The cover of a crane's control box is open at the bottom, and we need the part inside that opening which presses on the gasket and takes the cover's screws. The cover is welded from 2 mm steel and measures 251 × 104 mm inside. From its middle, four M4 × 10 screws come up at (±119, ±40) through a 3 mm floor and foam squeezed to 2 mm. The cover is lowered over a circuit board 190 × 88 mm, whose middle lies 15.5 mm ahead of the cover's, and over cable nuts that reach 111.2 mm behind the middle. Rain must not get past. One goes into each crane, 60 a year.

The screws are 10 mm long, and floor and foam use up 5 mm. That leaves 5 mm for thread, so the frame is 5 mm thick: seven turns of M4, with no loose nuts inside a closed box.

It is laser-cut from S235 in one piece and tapped, then welded in tight all round and painted with the cover. One closed frame gives the foam an unbroken face, which four separate screw tabs would not.

The outside is 251 × 104 mm, to fill the cover. The opening is 224 × 90 mm with 4 mm corners. It passes the 88 mm board with 1 mm on each side and 1.5 mm at its front edge, and it just clears the cable nuts at the back. The end strips are 13.5 mm wide and hold the screws; the long sides are 7 mm.

The model, in build123d:

```python
"""Box rim. x runs rearward from the outside of the cover's front, so the cover's middle lies at x = 127.5, y = 0; the face at z = 0 presses on the foam."""

from build123d import *

BOX = (255, 108, 97)
BOX_T = 2
BOX_RIM_T = 5
BOX_OPENING = (224, 90, 4)
BOX_SCREWS = [(x, y) for x in (8.5, BOX[0] - 8.5) for y in (-40, 40)]  # from below
t = BOX_RIM_T
hole = 4
less = 0

with BuildPart() as frame:
    with BuildSketch():
        with Locations((BOX[0] / 2, 0)):
            Rectangle(BOX[0] - 2 * (BOX_T + less), BOX[1] - 2 * (BOX_T + less))
            RectangleRounded(*BOX_OPENING, mode=Mode.SUBTRACT)
        with Locations(*BOX_SCREWS):
            Circle(hole / 2, mode=Mode.SUBTRACT)
    extrude(amount=t)

result = frame.part
```
